The mains rectifier of a server supply loses 14 W. This part carries that heat into the air stream and holds the rectifier upright on the circuit board.

Datum: middle of the lower edge of the face that the rectifier lies on; heights from the board, mm.
- Rectifier 30 wide; one M3 × 10 screw through 3.5 of its body, 19 up.
- Two M3 × 8 screws from below through the 1.6 board, 8.5 either side of the middle, 2.5 behind the face.
- Lined roof 32.2 above the board; free space 22 behind the face, 34 along it.
- Air flows along the face, parallel to the board, at up to 55 °C. The sink must stay under 105 °C.
- More than 5 behind the face, mains and low-voltage pins share the board: metal there stays at least 3.5 above it.
- 300,000 a year.

Fins along the air stream and one constant section suit an extrusion: aluminium 6063-T6, sawn to 32 mm, then drilled and tapped.

A 5 mm web, 31 mm high, carries the rectifier and leaves room for M3 threads in its lower edge. Nine fins, 1 mm thick and 15 mm long, stand out behind it. The surface is about 109 cm². At an assumed 35 W/m²K, 14 W warms it by 37 K, to 92 °C in 55 °C air.

The fins are 2 mm apart, except at the rectifier's screw. The screw comes 1.5 mm through the web, so the gap there is 4 mm.

The lowest fin starts 4 mm above the board, clear of the pins under it. Only the web touches down.

The foot holes are drilled 9.5 mm and tapped 7.5 mm deep; the screws use 6.4 mm.

The part in CadQuery (millimetres):

```python
"""Bridge sink."""

import cadquery as cq

web, sink_h, fin_t, fin_pitch, screw_gap = 5, 31, 1, 3, 4
device_z = 19
foot_tap = 7.5
foot_drill = 9.5
fin_z = [device_z + s * ((screw_gap + fin_t) / 2 + k * fin_pitch) for s, count in ((-1, 6), (1, 4)) for k in range(count)]
fin_floor = {"bridge": 4, "switch": 0}  # the bridge's sink floats beside mains pads, so its fins keep a reinforced clearance from the low-voltage pins under them
sinks = {"bridge": (32, 15, [0], (-8.5, 8.5)), "switch": (52, 10, [-17.5, -3, 8.5, 20], (-23, 11))}

name = "bridge"

long, fin_l, row, feet = sinks[name]

fins = (
    cq.Workplane("XZ", origin=(0, long / 2, 0))
    .pushPoints([(web + fin_l / 2, z) for z in fin_z if z > fin_floor[name]])
    .rect(fin_l, fin_t)
    .extrude(long)
)
sink = (
    cq.Workplane("XZ", origin=(0, long / 2, 0))
    .rect(web, sink_h, centered=False)
    .extrude(long)
    .union(fins)
    .edges("|Y")
    .filter(lambda e: e.Center().x > 1 and e.Center().z > 0.1)
    .fillet(0.4)
)

screw_holes = (
    cq.Workplane("YZ")
    .pushPoints([(y, device_z) for y in row])
    .circle(3 / 2)
    .extrude(web)
)
foot_points = [(web / 2, y) for y in feet]
foot_taps = cq.Workplane("XY").pushPoints(foot_points).circle(3 / 2).extrude(foot_tap)
foot_drills = cq.Workplane("XY").pushPoints(foot_points).circle(2.5 / 2).extrude(foot_drill)

result = sink.cut(screw_holes).cut(foot_taps).cut(foot_drills)
```
